The battery of a small quadcopter, 100 g and 31 mm wide, must not slide on its smooth deck. Please design the layer between them. A hard landing pushes the battery sideways with 20 N.

Datum: deck centre, x across, y aft, in mm.

- The deck is 38 wide from y = -19 to 19, then narrows to 26.4 at y = 39 and 24 at y = 71.
- Screw heads 5.7 across and 1.65 high stand on it at (±11.7, -26.5) and (±11.7, 28).
- A 20 wide strap comes up through deck slots that run from 9.3 to 15.3 either side of the centre line and from y = -2.7 to 18.7. It slants outward to the battery's lower corners, and nothing may hold it off them.

Batteries may sit further aft to balance a camera. It is used dry, at 0 to 40 °C; 5,000 a year.

Grip comes from rubber under strap tension, so this is a flat piece of EPDM, die-cut in one stroke and stuck to the deck.

It is 2 mm thick because the screw heads are 1.65 mm high. The battery then rests on rubber, 0.35 mm clear of steel. The pad is 32 mm wide under the battery and tapers aft with the deck to y = 71, which leaves room to shift the load.

At the strap it is cut away from 9 mm off the centre line to its edge, so the webbing can slant straight up to the battery's corners and pull it down. Notches 7.2 mm wide clear the rear screw heads, and larger scallops clear the front pair. Windows elsewhere save mass.

The model, in CadQuery:

```python
"""Battery pad."""

import cadquery as cq

FRONT_POST = (11.7, -26.5)
REAR_POST = (11.7, 28)
WINDOW_R = 0.8
STRAP_Y = 8
STRAP_W = 20
STRAP_X = 10.5
SLOT_W = 6
SLOT_L = STRAP_W + 1.5
PAD_T, PAD_SLOT_W, PAD_NOTCH_D, PAD_SCALLOP_R = 2, 3, 7.2, 7.2
PAD_HALF = [(16, -21.7), (16, 20), (12.2, 39), (11.2, 71.2)]
PAD_PAIRS = [[(2, 49), (8.6, 49), (8.1, 68), (4.9, 68)]]
PAD_MIDDLES = [[(1.6, -5), (7, -18.4)], [(1.6, 15), (5, 28)]]


def whole(half):
    """A symmetric outline from its +x half."""
    return half + [(-x, y) for x, y in reversed(half)]


def rounded(points, radius):
    """A polygonal plate with rounded corners."""
    return cq.Workplane("XY").polyline(points).close().extrude(PAD_T).edges("|Z").fillet(radius)


def windows(pairs, middles):
    outlines = [[(s * x, y) for x, y in pair] for pair in pairs for s in (1, -1)] + [whole(half) for half in middles]
    return [rounded(outline, WINDOW_R) for outline in outlines]


pad = rounded(whole(PAD_HALF), WINDOW_R)
for window in windows(PAD_PAIRS, PAD_MIDDLES):
    pad = pad.cut(window)

pad = (
    pad.pushPoints([(STRAP_X, STRAP_Y), (-STRAP_X, STRAP_Y)])
    .slot2D(STRAP_W + PAD_SLOT_W, PAD_SLOT_W, 90)
    .cutBlind(PAD_T)
    .pushPoints([(s * (STRAP_X + SLOT_W / 2), STRAP_Y) for s in (1, -1)])
    .rect(SLOT_W, SLOT_L - 1)
    .cutBlind(PAD_T)
    .pushPoints([(s * FRONT_POST[0], FRONT_POST[1]) for s in (1, -1)])
    .circle(PAD_SCALLOP_R)
    .cutBlind(PAD_T)
    .pushPoints([(s * (REAR_POST[0] + PAD_NOTCH_D / 2), REAR_POST[1]) for s in (1, -1)])
    .slot2D(2 * PAD_NOTCH_D, PAD_NOTCH_D)
    .cutBlind(PAD_T)
)

result = pad
```
